A robot's head is drawn along a beam by an AT3 toothed belt, 10 mm wide, and hangs its belt grip under a 24 mm wide sheet tail. We need the toothed half of that grip; a flat plate, drawn on by one M4 screw, will close it over the belt's back. The belt's upper edge runs 1 mm below the tail, with its teeth facing inward to the other run, 16.5 mm away. The tail has two M3 threads, 8 mm to each side of the middle and 5 mm inward of the belt's teeth. At the ends of travel the pulley flanges come within 13.5 mm of the middle. The belt pulls with 42 N, at most 90. One set is built.

AT3 teeth are small and have to match the belt's pitch over the whole grip, so I mill the part from 6061-T6 with the teeth facing up, all cut in one setting. Black anodising finishes it.

It is 24 mm long, the tail's width, and so passes the pulley flanges by 1.5 mm. That gives eight pitches of belt, and 90 N comes to about 11 N a tooth. The block is 10 mm thick, which leaves 6.5 mm to the other run.

It is 20 mm high. The belt lies in the upper part. At the lower edge a heel, 3 mm wide, stands 1.8 mm above the teeth's seat, 0.1 mm less than the belt's thickness. The plate rests on heel and belt, and the M4 thread sits between them, so one screw squeezes the belt by a set amount.

Two 3.4 mm holes run up through the full height, in the middle of the thickness, and M3 screws hang the block on the tail.

CAD program (build123d, mm):

```python
"""Cross clamp. Hangs under the head's tail, heel down, on two screws along y."""

import math
from build123d import *

WALL = Vector(0, 1, 0)
REAR = -WALL
CLEAR = {2.5: 2.7, 3: 3.4, 4: 4.5, 5: 5.5, 6: 6.6, 8: 9}  # ISO 273
CROSS_BELT = dict(pitch=3, teeth=20, width=10, cord=0.2, back=0.8, tooth=1.1, tip=1.5, flange=23, overall=13, axle=5, core=10, proud=0.5)  # AT3
CLAMP_HEEL = 3
CLAMP_RIB = 0.9
CLAMP_FLANK = 60
CLAMP_SQUEEZE = 0.1
TAIL_W = 24
CROSS_CLAMP_H = 20
CROSS_CLAMP_T = 10
CROSS_TEETH_FROM, CROSS_CLAMP_SCREW, CROSS_CLAMP_FEET = 8.5, (0, 6), (-8, 8)


def clamped(belt):
    """The belt's thickness over its teeth, in a clamp."""
    return belt["tooth"] + belt["back"] - CLAMP_SQUEEZE


def tooth_gaps(plane, belt, length):
    """The grooves that take a belt's teeth, with their floors along the plane's x."""
    floor, mouth = belt["tip"] / 2, belt["tip"] / 2 + CLAMP_RIB / math.tan(math.radians(CLAMP_FLANK))
    with BuildSketch(plane, mode=Mode.PRIVATE) as gaps:
        with GridLocations(belt["pitch"], 0, length // belt["pitch"] + 1, 1):
            Polygon((-floor, 0), (floor, 0), (mouth, CLAMP_RIB), (-mouth, CLAMP_RIB), align=None)
    return gaps.sketch


def toothed_jaw(belt, length, width, thickness, teeth_from):
    """The belt runs along x with its teeth on z = 0. A plate rests on the heel and on the belt's back, and is screwed down between the two."""
    with BuildPart(mode=Mode.PRIVATE) as jaw:
        with BuildSketch(Plane.YZ):
            Polygon((0, -thickness), (width, -thickness), (width, CLAMP_RIB), (teeth_from, CLAMP_RIB), (teeth_from, 0), (CLAMP_HEEL, 0), (CLAMP_HEEL, clamped(belt)), (0, clamped(belt)), align=None)
        extrude(amount=length / 2, both=True)
        extrude(tooth_gaps(Plane.XZ.offset(-teeth_from), belt, length), width, WALL, mode=Mode.SUBTRACT)
    return jaw.part


with BuildPart() as clamp:
    add(toothed_jaw(CROSS_BELT, TAIL_W, CROSS_CLAMP_H, CROSS_CLAMP_T, CROSS_TEETH_FROM))
    with Locations(CROSS_CLAMP_SCREW):
        Hole(4 / 2)
    with Locations(*[Plane((x, 0, -CROSS_CLAMP_T / 2), z_dir=REAR) for x in CROSS_CLAMP_FEET]):
        Hole(CLEAR[3] / 2)

result = clamp.part
```
